A servo motor's shaft leaves the housing through a plain hole, and this ring narrows the way in for dust and splashes without rubbing. The shaft seat is 15.008 mm in diameter and runs from 2 mm ahead of the mounting face to the front bearing, whose inner ring begins 1 mm behind it and is 21.4 mm across. The housing's hole is 20.5 mm in diameter, from 1 mm ahead of the face to 0.5 mm behind it, and opens into a 25 mm recess in front. The ring turns with the shaft at up to 6,000 rpm, carries no working load and is exposed to damp air. Production is 20,000 a year.

Since it must not rub, the ring needs a gap that survives bearing play and shaft bending. I make it 19.5 mm across, which leaves 0.5 mm all round in the 20.5 mm hole.

It is 3 mm long and fills the seat from the bearing's inner ring to the end of the shaft step. Its front stands 1 mm out into the recess, past the hole's edge.

The bore is 14.98 mm, so it presses on with 0.028 mm and needs no screw or adhesive. Both ends of the bore have a 0.3 mm lead-in; the ring can then go on either way round.

A plain ring with straight sides is a natural sintered part, with only the bore ground to size. Stainless steel is chosen because the front face stays bare and visible in damp air.

The part in FreeCAD (millimetres):

```python
"""Shaft collar.

Z is the shaft's axis and points into the motor. The ring is built with its front end at z = 0, which lies 2 mm ahead of the mounting face;
FRONT_BEARING_Z and COLLAR_Z are measured from the mounting face itself.
"""

import FreeCAD as App
import Part
from FreeCAD import Vector

LEAD_IN = 0.3
FRONT_BEARING_Z = 1
COLLAR_D, COLLAR_BORE, COLLAR_Z = 19.5, 14.98, -2


def half_section(points):
    """A face of (radius, z) points to revolve about Z."""
    corners = [Vector(r, 0, z) for r, z in points]
    return Part.Face(Part.makePolygon(corners + corners[:1]))


def bush_section(outside, bore, length):
    """A ring with a lead-in at both ends of its bore."""
    r = bore / 2
    return half_section([(r + LEAD_IN, 0), (outside / 2, 0), (outside / 2, length), (r + LEAD_IN, length), (r, length - LEAD_IN), (r, LEAD_IN)])


def make_shaft_collar():
    section = bush_section(COLLAR_D, COLLAR_BORE, FRONT_BEARING_Z - COLLAR_Z)
    return section.revolve(Vector(0, 0, 0), Vector(0, 0, 1), 360)


result = make_shaft_collar()
Part.show(result)
```
